Freshly printed plates, 25.8 × 51.8 mm and up to 0.1 kg, must leave their nests at the end of a belt and come to rest print side up. Datum: the end pulley's axis and the belt's middle. The fixtures are 34 mm long and 84 mm wide, and sweep a radius of 54.4 mm. Each has a central slot 22 mm wide in the direction of travel, whose flat floor lies 36.7 mm from the axis; the plate's underside lies at 49.7 mm. Two flat support bars, 15 mm wide and 45 mm either side of the middle, have their tops 3 mm above the axis and run from 82 to 237 mm beyond it; the tray is welded on them. Apart from whatever enters the slot, keep 25 mm from the fixtures for fingers. Sixty a year; wet ink and solvent.

Something fixed has to get under the plate while the nest turns away. A tongue 16 mm wide does this, with 3 mm to each wall of the slot. Its underside passes the axis at 43 mm. The slot's floor reaches 40.5 mm at its corners, so 2.5 mm remains.

The tongue slopes at 32°, steep enough for a plate to slide at friction up to 0.62. A 0.1 kg plate at its tip bends it with about 1 N × 63 mm; on 16 × 1.5 mm that is 10 MPa.

The floor beside the tongue is cut back by 19 mm over a width of 136 mm. That leaves 27 mm ahead of the fixtures and 26 mm beside them.

Tray and tongue are one piece of 1.5 mm 304 sheet, laser cut and folded, which solvent does not harm. Without the tongue it is 183 × 150 mm, with a 33 mm wall along each side. The far end is open, so friction alone stops the plates. Wall corners and the tongue's tip are rounded, and the edges polished.

CAD program (build123d, mm):

```python
"""Tray. Its tongue takes each part from under, print side up, and lets it slide down onto the floor.

The origin is in the belt's middle, 63 beyond the end pulley's axis and 3 above it; X points back to the pulley, Z up.
"""

import math
from build123d import *

IDLER_X = 371
SPAN = 750
DRIVE_X = IDLER_X - SPAN
TRAY_X, TRAY_L, TRAY_W, TRAY_H, TRAY_T, TRAY_Z = -442, 183, 150, 33, 1.5, 3
TRAY_NOTCH_L, TRAY_NOTCH_W = 19, 136  # keeps the floor 25 from the fixtures' path (ISO 13854, finger)
STRIPPER_W, STRIPPER_SLOPE, STRIPPER_R, STRIPPER_TIP = 16, 32, 44.5, 5


def outline(plane, corners, radii=None):
    """A polygon on the plane; radii gives the fillet of a corner by its number."""
    with BuildSketch(plane) as sketch:
        with BuildLine():
            Polyline(*corners, close=True)
        make_face()
        for k, r in (radii or {}).items():
            fillet(sketch.vertices().sort_by_distance((*corners[k], 0))[0], r)
    return sketch.sketch


def prism(plane, corners, length, radii=None, mode=Mode.ADD):
    extrude(outline(plane, corners, radii), length, dir=plane.z_dir, mode=mode)


def fold(plane, corners, t, length):
    """Sheet bent anticlockwise through its outer corners, with an inner radius of one thickness."""
    points = [Vector(*corner) for corner in corners]
    lefts = [Vector(a.Y - b.Y, b.X - a.X).normalized() for a, b in zip(points, points[1:])]
    mitres = [lefts[0], *((a + b) / (1 + a.dot(b)) for a, b in zip(lefts, lefts[1:])), lefts[-1]]
    inner = [(p.X + t * m.X, p.Y + t * m.Y) for p, m in zip(points, mitres)]
    bends = range(1, len(corners) - 1)
    prism(plane, [*corners, *inner[::-1]], length, {**{k: 2 * t for k in bends}, **{len(corners) + k: t for k in bends}})


y, slope, under = TRAY_W / 2, math.radians(STRIPPER_SLOPE), STRIPPER_R - TRAY_T
axle = Vector(DRIVE_X - TRAY_X, -TRAY_Z)
tip = axle + Vector(STRIPPER_TIP, under).rotate(Axis.Z, STRIPPER_SLOPE)
with BuildPart() as tray:
    fold(Plane.YZ, [(-y, TRAY_H), (-y, 0), (y, 0), (y, TRAY_H)], TRAY_T, -TRAY_L)
    for end, radius in ((-1, 8), (0, 2)):
        fillet(tray.edges().filter_by(Axis.Y).group_by(Axis.Z)[-1].group_by(Axis.X)[end], radius)
    with BuildSketch():
        RectangleRounded(2 * TRAY_NOTCH_L, TRAY_NOTCH_W, 3)
    extrude(amount=TRAY_T, mode=Mode.SUBTRACT)
    fold(Plane.XZ.offset(-STRIPPER_W / 2), [(-TRAY_NOTCH_L, 0), (tip.X - tip.Y / math.tan(slope), 0), (tip.X, tip.Y)], TRAY_T, STRIPPER_W)
    fillet(tray.edges().filter_by(lambda edge: edge.center().X > 0 and edge.length < 2 * TRAY_T), 5)

result = tray.part
```
